Inner half of a toy robot's left thigh, which swings ±13° about the hip. Datum: hip axis in the joint plane with the outer half; x inboard, y back, z up.
- Hip pin: 5 mm; pelvis face at x 16.1
- Knee pin: 3 mm, ends at x 16, at z −30; the shin beside it reaches x 9.7
- Link sleeve: 7 mm across, parallel to the hip pin, 14 mm behind it. It passes through this half, stays put as the thigh swings, and must end the swing
- Rocker: its fork takes a 5.4 mm pin at y −7.8, z 5.6, touching it at x 21.8 with 17 N
- Outer half: 4.5 mm posts that reach 1 mm past the joint, for 2.2 mm screws from inboard at (y, z) −10.5, −14 and 1, −10.5
- Two 0.8 mm wires enter at y −5.5, z 9.5
- Loads: 58 N down the leg; 0.34 N m twist at the hip
- Indoors, 100,000 a year

Every pin, sleeve and screw that meets this half runs along x, so it is a half shell drawn that way, injection moulded in ABS with 1.8 mm walls. The two plates on its front stand 1.1 mm proud. Over a room of even depth they would be 2.9 mm thick, 1.6 times the rest, so they would be likely to sink and would slow the cooling. The room therefore goes 1.1 mm deeper behind them, but only to 1.8 mm short of their stepped edges, where the wall would otherwise thin to 0.7 mm; it is open toward the joint, so the core still draws.

The hip bore is 5.1 mm at its narrow end, in a boss 8.4 mm thick at the joint, and ends in a small thrust face 0.1 mm short of the pelvis. The sleeve gets an arc slot about the hip, 0.3 mm wider than it on each side. The slot's ends are the stops: the test twist presses on them with 340 / 14 = 24 N, so no separate stop is needed.

The rocker's pin is moulded on and reaches 24.2 mm inboard. Under 17 N its root bends at about 8 MPa. It is cored from the tip to keep its wall even.

The knee pin sits in a blind hole, which traps it once the thigh is closed. Behind that hole a solid boss would be 4.7 mm thick, 2.6 times the wall, so it would be likelier still to sink and would cool more slowly than 2.9 mm plates. It is therefore cored from the knee's inboard face, 3 mm across and 2.9 mm deep, which leaves 1.8 mm behind the pin. Screw heads sink into wells on the hidden side. The wires are laid into a 3 mm notch in the edge, so nothing has to be threaded.

The part in FreeCAD (millimetres):

```python
"""Left thigh inner. Here x runs outboard, against the brief's x, so this half lies at negative x."""

import math
import FreeCAD as App
import Part
from FreeCAD import Vector

WALL, DRAFT, BOSS_DRAFT, LEAD_IN = 1.8, 1.0, 0.6, 0.3
THIGH = 30
LEG_X = 32
STRIDE = 13
THIGH_ROWS = [
    (-36, -19.8, 20, 17.2, 17.3, 0.93), (-26, -19.5, 20, 17.1, 17.4, 0.93), (-16, -18.3, 19.9, 16, 17, 0.92), (-4, -15, 19.9, 15.7, 14.5, 0.9), (4, -12.3, 19.7, 15.7, 11, 0.88),
    (9, -8.8, 15.5, 15.2, 7, 0.8), (11.3, -4.5, 8, 12, 4.2, 0.6), (11.8, -2, 3, 6, 2, 0.3),
]
THIGH_PLATES = [[(-10, -31), (10, -31), (9.7, -19.5), (0, -19.2), (-10, -19.5)], [(-12, -12.5), (0, -12.8), (8.5, -12.5), (5, 3.5), (0, 3.7), (-12, 3.4)]]  # (x, z)
PLATE = 1.1
PLATE_ROOMS = [[(-8.2, -31), (1, -31), (1, -21), (-8.2, -21.3)], [(-10.2, -10.7), (1, -11), (1, 1.9), (-10.2, 1.6)]]  # behind the plates, a wall's thickness short of their stepped edges, (x, z)
KNEE_D = 22
KNEE_ROOT = 15.2
KNEE_OUT = 19.3
KNEE_IN = 21.5
KNEE_GUARD, KNEE_GUARD_Z = (19, 21.6), (-4.5, 6)  # the arcs that fill the knee's gap beside the shin: inner and outer diameter, and heights
STUMP_HALF = 9.7
PASS_D = 2.5
WELL_D = 5
POST_D = 4.5
TUBE_D = 7.4
SPIGOT = 1
SEAT = 2.8
RUN = 0.1  # play of the greased hip pin, on the diameter
THIGH_SCREWS = [(-10.5, -14), (1, -10.5)]
PIN_D = 3
LINK_Y = 14
LINK_T = 3
EYE_D = 6.2
SLEEVE_D, SLEEVE, SLEEVE_PLAY = 7, 13.4, 0.3  # the link's sleeve runs out through the thigh's arc slot: its diameter, length and play
PELVIS_HALF = 15.9
PELVIS_D = (8, 7)
HIP_D = 5
HIP_BOSS = 8.4
KNEE_PIN = 32
CRANK, CRANK_D, CRANK_END = (-7.8, 5.6), 5.4, 7.8  # on the thigh's inner face
LEG_WIRE, WIRE_NOTCH = (-5.5, 9.5), 3  # the boot's lead is laid into a notch in the thigh's seam
X = Vector(1, 0, 0)
Y = Vector(0, 1, 0)
Z = Vector(0, 0, 1)


def slope(degrees):
    return math.tan(math.radians(degrees))


def oval(left, right, front, back, full, count=32):
    """Points (x, y) round a section; full is its fullness."""
    points = []
    for k in range(count):
        a = (k + 2.5) * 2 * math.pi / count
        c, s = math.cos(a), math.sin(a)
        r = math.sqrt(2 / (1 + math.sqrt(1 - full * (2 * c * s) ** 2)))
        points.append((r * c * (right if c > 0 else left), r * s * (back if s > 0 else front)))
    return points


def level_rings(rows):
    """Rings from level rows."""
    return [[Vector(x, y, z) for x, y in oval(left, right, -front, back, full)] for z, front, back, left, right, full in rows]


def even(rings, pitch):
    """Rings at even steps, on curves that pass through the given ones and never overshoot them."""
    flat = [[v for p in ring for v in (p.x, p.y, p.z)] for ring in rings]
    steps = [math.dist(a, b) / math.sqrt(len(a) / 3) for a, b in zip(flat, flat[1:])]
    rates = [[(v - u) / h for u, v in zip(a, b)] for a, b, h in zip(flat, flat[1:], steps)]
    slopes = [rates[0], *([2 * p * q / (p + q) if p * q > 0 else 0 for p, q in zip(a, b)] for a, b in zip(rates, rates[1:])), rates[-1]]
    out, count = [], math.ceil(sum(steps) / pitch)
    for i in range(count + 1):
        s, k = i * sum(steps) / count, 0
        while k < len(steps) - 1 and s > steps[k]:
            s, k = s - steps[k], k + 1
        t, h = s / steps[k], steps[k]
        r = [(1 + 2 * t) * (1 - t) ** 2 * a + t * (1 - t) ** 2 * h * p + t * t * (3 - 2 * t) * b + t * t * (t - 1) * h * q for a, b, p, q in zip(flat[k], flat[k + 1], slopes[k], slopes[k + 1])]
        out.append([Vector(*r[j:j + 3]) for j in range(0, len(r), 3)])
    return out


def closed_spline(points):
    """A smooth closed wire through a ring of points."""
    curve = Part.BSplineCurve()
    curve.interpolate(Points=points, PeriodicFlag=True, Parameters=[float(k) for k in range(len(points) + 1)])
    return Part.Wire([curve.toShape()])


def hull(rings, wall=0.0, pitch=4.0, seam=0):
    """A smooth solid through closed rings of points; with a wall, the room inside it."""
    rings = even([ring[seam:] + ring[:seam] for ring in rings], pitch)
    if wall:
        last, n = len(rings) - 1, len(rings[0])

        def normal(i, j):
            along = rings[i][(j + 1) % n] - rings[i][j - 1]
            up = rings[min(i + 1, last)][j] - rings[max(i - 1, 0)][j]
            return along.cross(up).normalize()

        inner = [[p - normal(i, j) * wall for j, p in enumerate(ring)] for i, ring in enumerate(rings)]
        for i in (0, last):  # the ends stay flat
            a, b, c = rings[i][0], rings[i][n // 3], rings[i][2 * n // 3]
            way, middle = (b - a).cross(c - a).normalize(), sum(inner[i], Vector()) * (1 / n)
            inner[i] = [p - way * (p - middle).dot(way) for p in inner[i]]
        rings = inner
    return Part.makeLoft([closed_spline(ring) for ring in rings], True, False, False, 8)


def placed(shape, at, way):
    """A shape drawn about z, set at a point with its axis along way; its seam lies clear of the main planes."""
    shape.Placement = App.Placement(Vector(at), App.Rotation(Z, way) * App.Rotation(Z, 37))
    return shape


def polygon(points):
    return Part.Face(Part.makePolygon([*points, points[0]]))


def post(at, way, d, length, draft=0.0):
    """A round post or pin from a point; with draft it grows along its way."""
    far = d / 2 + length * slope(draft)
    return placed(Part.makeCone(d / 2, far, length) if draft else Part.makeCylinder(d / 2, length), at, way)


def turned(at, way, points):
    """A solid of revolution: (radius, height) along way."""
    profile = polygon([Vector(r, 0, h) for r, h in points])
    return placed(profile.revolve(Vector(0, 0, 0), Z, 360), at, way)


def prism(points, way, length, draft=0.0):
    """A polygon drawn out along way; with draft it shrinks."""
    points = [Vector(p) for p in points]
    if not draft:
        return polygon(points).extrude(way * length)
    area = sum((a.cross(b) for a, b in zip(points, points[1:] + points[:1])), Vector())
    moved, turn = [], 1 if area.dot(way) > 0 else -1
    for a, b, c in zip(points[-1:] + points, points, points[1:] + points[:1]):
        m, n = (way.cross((q - p).normalize()) * turn for p, q in ((a, b), (b, c)))
        moved.append(b + way * length + (m + n) * (length * slope(draft) / (1 + m.dot(n))))
    walls = [polygon([points[k - 1], points[k], moved[k], moved[k - 1]]) for k in range(len(points))]
    return Part.Solid(Part.Shell([polygon(points), *walls, polygon(moved)]))


def gable(z, half, lean=DRAFT):
    """All above a roof with its ridge along y at height z (lean < 0: below a keel)."""
    drop, far = half * slope(lean), z + math.copysign(60, lean)
    return prism([(-half, -80, z - drop), (0, -80, z), (half, -80, z - drop), (half, -80, far), (-half, -80, far)], Y, 160)


def beyond(way):
    """All that lies on one side of a parting plane."""
    return placed(Part.makeBox(700, 700, 300, Vector(-350, -350, 0)), (0, 0, 0), way)


def hole(at, way, d, depth, draft=0.0):
    """A hole with a lead-in at its mouth."""
    return turned(at, way, [(0, -0.5), (d / 2 + LEAD_IN, -0.5), (d / 2 + LEAD_IN, 0), (d / 2, LEAD_IN), (d / 2 - depth * slope(draft), depth), (0, depth)])


def bore(at, way, d, depth):
    """A deep seat or bearing: d at its far end, and wider by its draft at the mouth."""
    return hole(at, way, d + 2 * depth * slope(BOSS_DRAFT), depth, BOSS_DRAFT)


def screw_tube(at, way):
    return post(at, -way, TUBE_D, 60, BOSS_DRAFT)


def screw_well(at, way):
    socket, r = POST_D / 2 + 0.12, WELL_D / 2
    return turned(at, -way, [(0, -0.5), (socket + LEAD_IN, -0.5), (socket + LEAD_IN, 0), (socket, LEAD_IN), (socket, SPIGOT), (PASS_D / 2, SPIGOT), (PASS_D / 2, SEAT), (r, SEAT), (r + 60 * slope(BOSS_DRAFT), SEAT + 60), (0, SEAT + 60)])


def within(body, features):
    """Bosses and ribs, ending in the middle of a shell's wall."""
    return [solid for feature in features for solid in feature.common(body).Solids]


def thigh_hull(wall=0.0, seam=0):
    return hull(level_rings(THIGH_ROWS), wall, 2.5, seam)


def thigh_body(wall=0.0):
    knee, r, root = Vector(0, 0, -THIGH), KNEE_D / 2 - wall, 12 if wall else KNEE_ROOT
    body = thigh_hull(wall).cut(gable(THIGH_ROWS[-1][0] - wall - 0.05, 30, 2 * DRAFT))
    if not wall:
        body = body.fuse(within(thigh_hull(-PLATE, 3), [prism([(x, -5, z) for x, z in plate], -Y, 25) for plate in THIGH_PLATES]))
        body = body.cut(gable(-THIGH, 30, -DRAFT))
    body = body.fuse(turned(knee, X, [(0, root), (r + 0.1, root), (r, KNEE_OUT - wall), (0, KNEE_OUT - wall)]))
    return body.fuse(turned(knee, -X, [(0, root), (r + 0.1, root), (r, 18 - wall / 3), (r - 2.6, KNEE_IN - 1.3 * wall), (0, KNEE_IN - 1.3 * wall)]))


def swung(point, degrees):
    """A (y, z) of the thigh after a swing about the hip."""
    return App.Rotation(X, degrees).multVec(Vector(0, *point))


def slot_outline(x, r, reach):
    """An arc slot about the hip, r to each side of its middle line."""
    near, far = LINK_Y - r, LINK_Y + r
    arcs = [
        (swung((far, 0), -reach), swung((far, 0), 0), swung((far, 0), reach)),
        (swung((far, 0), reach), swung((LINK_Y, r), reach), swung((near, 0), reach)),
        (swung((near, 0), reach), swung((near, 0), 0), swung((near, 0), -reach)),
        (swung((near, 0), -reach), swung((LINK_Y, -r), -reach), swung((far, 0), -reach)),
    ]
    return Part.Wire([Part.Arc(*(p + X * x for p in arc)).toShape() for arc in arcs])


def sleeve_slot():
    """The link's sleeve runs in it, and meets its ends, which are the leg's stops."""
    reach = STRIDE - math.degrees((SLEEVE_PLAY - 0.02) / LINK_Y)
    start, length, r = -LINK_T / 2, SLEEVE + 2, SLEEVE_D / 2 + SLEEVE_PLAY
    return Part.makeLoft([slot_outline(start, r, reach), slot_outline(start - length, r - length * slope(BOSS_DRAFT), reach)], True, True)


def wire_notch():
    y, z = LEG_WIRE
    return prism([(1, y + a * WIRE_NOTCH / 2, z + b * 3.5) for a, b in ((-1, -1), (1, -1), (1, 1), (-1, 1))], -X, WIRE_NOTCH + 1, DRAFT)


def knee_guards(start, way):
    """Two arcs about the knee, drawn out along way."""
    (inner, outer), band = KNEE_GUARD, [start + Vector(0, y, KNEE_GUARD_Z[k]) for y, k in ((-15, 0), (15, 0), (15, 1), (-15, 1))]
    ring = post(start, way, outer, 8, DRAFT).cut(post(start, way, inner, 8, -DRAFT))
    return ring.common(prism(band, way, 8, -DRAFT)).Solids


def thigh_half(way):
    knee, side = Vector(0, 0, -THIGH), STUMP_HALF + 0.25
    half = thigh_body().cut(beyond(-way)).cut(thigh_body(WALL))
    half = half.cut(within(thigh_hull(WALL - PLATE), [prism([(x, -5, z) for x, z in room], -Y, 25) for room in PLATE_ROOMS]))  # it keeps the wall even behind the plates
    half = half.fuse(within(thigh_body(WALL / 2), [post((0, 0, 0), way, HIP_BOSS, 20, DRAFT), post(knee + way * side, way, EYE_D, 14, BOSS_DRAFT).rotated(knee, way, 100)]))
    half = half.fuse(within(thigh_hull(WALL / 2), knee_guards(knee + way * side, way)))
    return half.cut(bore(knee + way * side, way, PIN_D + 0.02, KNEE_PIN / 2 + 0.2 - side))


def make_left_thigh_inner():
    face, crank = LEG_X - PELVIS_HALF - 0.1, (CRANK_END - LEG_X, *CRANK)
    middle = thigh_body(WALL / 2)
    thigh = thigh_half(-X)
    thigh = thigh.fuse(post((-face, 0, 0), X, PELVIS_D[0], 1.2))  # thrust face
    thigh = thigh.fuse(turned(crank, X, [(0.95, 9.4), (1.1, 0), (CRANK_D / 2 - LEAD_IN, 0), (CRANK_D / 2 - 0.03, LEAD_IN), (CRANK_D / 2 + 0.1, 14), (0, 14), (0, 9.4)]).cut(middle))  # crank pin
    thigh = thigh.fuse(within(middle, [screw_tube((0, y, z), X) for y, z in THIGH_SCREWS]))
    thigh = thigh.cut([*(screw_well((0, y, z), X) for y, z in THIGH_SCREWS), bore((0, 0, 0), -X, HIP_D + RUN, face + 0.1)])
    thigh = thigh.cut([sleeve_slot(), wire_notch()])
    thigh = thigh.cut(turned((-KNEE_IN, 0, -THIGH), X, [(0, -1), (6.8, -1), (6, 0.6), (0, 0.6)]))
    thigh = thigh.cut(post((-KNEE_PIN / 2 - 0.2 - WALL, 0, -THIGH), -X, PIN_D, 6, BOSS_DRAFT))  # it cores the knee's boss to one wall behind the pin's hole
    return thigh.removeSplitter()


result = make_left_thigh_inner()
Part.show(result)
```
